Behind the front frame of a drive tray, one part fills the space to the shield, backs the shield's spring contacts and closes the latch from behind. Sizes in mm: x right of the drive's centre, y rearward from its front face, z up from the underside.
- Clamped between frame (y -21) and shield (y -8.1) by 2.9 screws at x ±47.2, z 5.4 and 19.9.
- Frame: 2.6 hole at x -43.9, z 12.65; pocket from z 2 to 22.6 at y -33.5, opening rearward by 0.5° a side.
- Contacts: free tips at z 25 above; a flat land at z 0.25 below, its front edge turned up to z 1.15 at y -20.4; free tips at x -51.9 on the left; strips from x 55.65 outward on the right.
- Button: runners' backs at y -31.7, along the pocket's top and bottom, x 20.3 to 44.1 over the stroke. Its 5 mm spring lies along x at y -30.7, z 13.
- Lever hook: ends at y -25, x 18 to 20.4, z 7.75 to 18.25, with a rough spot 3 high at mid-height. Stop it within 1 mm; hand force 30 N.
- Clear: 3.5 mm rivet heads at x ±46.7, z 12.65; 2 mm light pipes at x 53, z 8.6 and 15.8.
- Air passes through; UL 94 V-0.
- 200,000 a year.

The screws squeeze this part, so it is a frame 12.9 mm deep with 1.8 mm walls and upright ribs, open to the air between them. It is PC-ABS V0, from an open-and-shut mould parted at its front face.

The top is at z 23.5, which leaves about 1.5 mm under the contacts' free tips. The long corners are chamfered.

A tapered dowel locates the left end in the frame's hole. At the right, two shelves fit the pocket's top and bottom with 0.3 mm of play at each. They reach to 0.2 mm behind the button's runners and back them over the whole stroke.

A forked rib stands 0.55 mm behind the lever's hook and stops its inward swing; the gap in the fork misses the rough spot. Two more ribs end just behind the button's spring and keep it in place.

Both ends are cored between the screw sleeves, which makes room for the rivet heads and, at the right, for the light pipes.

The part in CadQuery (millimetres):

```python
"""Finger support."""

import cadquery as cq
from math import radians, sin, tan

DRAFT = 0.5  # the mouldings' inside corners are left sharp where a maker would round them
SLOPE = tan(radians(DRAFT))
PLAY = 0.2
CLEAR = 60  # a cut that runs this far across is clear of the tray
FLANGE_Y = -8
EAR_X = 43
PIPE_X = 53
WINDOW_ZS, WINDOW_D = (8.6, 15.8), 3.4
HEIGHT = 26
BACK_Y = -21
MID = HEIGHT / 2
POCKET_Z = (2, 22.6)
GRID_Y = (-35, -33.5)
DIVIDER_X = -12
WEB_Y = -23
BOSS_X = 47.2
BOSS_ZS = (5.4, 19.9)
BOSS_R = 2.8
LEFT_BOSSES, RIGHT_BOSSES = ([(side * BOSS_X, z) for z in BOSS_ZS] for side in (-1, 1))
BOSSES = LEFT_BOSSES + RIGHT_BOSSES
FREE_HOLE = 3.4
RIVET_Z = sum(BOSS_ZS) / 2
PIVOT = (-41.5, -33.5)
BAR_H = 10.5
OVERTRAVEL = 0.5
HOOK_R = 63.5
HOOK_END = 8.5
GATE_W = 3
CATCH_Y = GRID_Y[1] + PLAY
BUTTON_REAR = -28.3
RUNNER_X = (20.3, 40.6)
BUTTON_WALL = 1.6
SPRING_D = 5
SHIELD_T = 0.1
SUPPORT_X, SUPPORT_Z, SUPPORT_WALL = (-51, 55.2), (1.3, 23.5), 1.8
SUPPORT_RIBS = (-EAR_X - SUPPORT_WALL / 2, DIVIDER_X, 19.5, 34, EAR_X + SUPPORT_WALL / 2)
DOWEL_AT, DOWEL_D = (SUPPORT_RIBS[0], RIVET_Z), 2.4


def block(x0, x1, z0, z1, root, end, hollow=False):
    """A drafted block from y = root, where its sizes hold, to y = end: plastic narrows that way, a hollow widens."""
    wide, long, high = x1 - x0, abs(end - root), z1 - z0
    lean = long * SLOPE * (-1 if hollow else 1)
    plane = cq.Plane(
        origin=((x0 + x1) / 2, root, (z0 + z1) / 2),
        xDir=(1 if end > root else -1, 0, 0),
        normal=(0, 0, 1),
    )
    return cq.Workplane(plane).wedge(
        wide, long, high, lean, lean, wide - lean, high - lean, centered=(True, False, True)
    )


def cone(place, y, r0, r1, length):
    """A cone from y towards the rear, at an (x, z)."""
    x, z = place
    return cq.Workplane(obj=cq.Solid.makeCone(r0, r1, length, cq.Vector(x, y, z), cq.Vector(0, 1, 0)))


rear, (low, high), half, ribs = FLANGE_Y - SHIELD_T, SUPPORT_Z, SUPPORT_WALL / 2, SUPPORT_RIBS
support = block(*SUPPORT_X, low, high, BACK_Y, rear).edges("not(<Y or >Y)").chamfer(1.8)
for left, right in zip(ribs, ribs[1:]):
    support = support.cut(
        block(left + half, right - half, low + SUPPORT_WALL, high - SUPPORT_WALL, BACK_Y, rear, hollow=True)
    )

# Both ends are cored between the screws' sleeves, where the rivets' heads lie; the light pipes pass at the right
for left, right in ((SUPPORT_X[0] + 1.3, ribs[0] - half), (ribs[-1] + half, PIPE_X)):
    support = support.cut(
        block(left, right, BOSS_ZS[0] + BOSS_R, BOSS_ZS[1] - BOSS_R, BACK_Y, rear, hollow=True)
    )
support = support.cut(
    block(BOSS_X + BOSS_R + PLAY, SUPPORT_X[1] - 1.3, low + 2.3, high - 2.3, BACK_Y, rear, hollow=True)
)
support = support.cut(
    block(PIPE_X, CLEAR, WINDOW_ZS[0] - WINDOW_D / 2, WINDOW_ZS[1] + WINDOW_D / 2, BACK_Y, rear, hollow=True)
)
for place in BOSSES:
    support = support.cut(
        cone(place, BACK_Y, FREE_HOLE / 2 - (rear - BACK_Y) * SLOPE, FREE_HOLE / 2, rear - BACK_Y)
    )

# A dowel at the left and two shelves at the right locate it in the bezel; the shelves back the button's runners from end to end
support = support.union(cone(DOWEL_AT, WEB_Y, DOWEL_D / 2 - PLAY, DOWEL_D / 2, BACK_Y - WEB_Y))
for z in (POCKET_Z[0] + PLAY, POCKET_Z[1] - PLAY - BUTTON_WALL):
    support = support.union(
        block(RUNNER_X[0] + 0.5, BOSS_X - BOSS_R - 0.3, z, z + BUTTON_WALL, BACK_Y, CATCH_Y + BUTTON_WALL + PLAY)
    )

# One rib stops the lever's hook, on both sides of its gate; two keep the button's spring in place
for z0, z1 in ((MID - BAR_H / 2, MID - GATE_W / 2 - 0.5), (MID + GATE_W / 2 + 0.5, MID + BAR_H / 2)):
    support = support.union(
        block(ribs[2] - half, ribs[2] + half, z0, z1, BACK_Y, PIVOT[1] + HOOK_END + HOOK_R * sin(radians(OVERTRAVEL)))
    )
for x in ribs[3:]:
    support = support.union(
        block(x - half, x + half, MID - SPRING_D / 2 - 1, MID + SPRING_D / 2 + 1, BACK_Y, BUTTON_REAR + 0.3)
    )

result = support
```
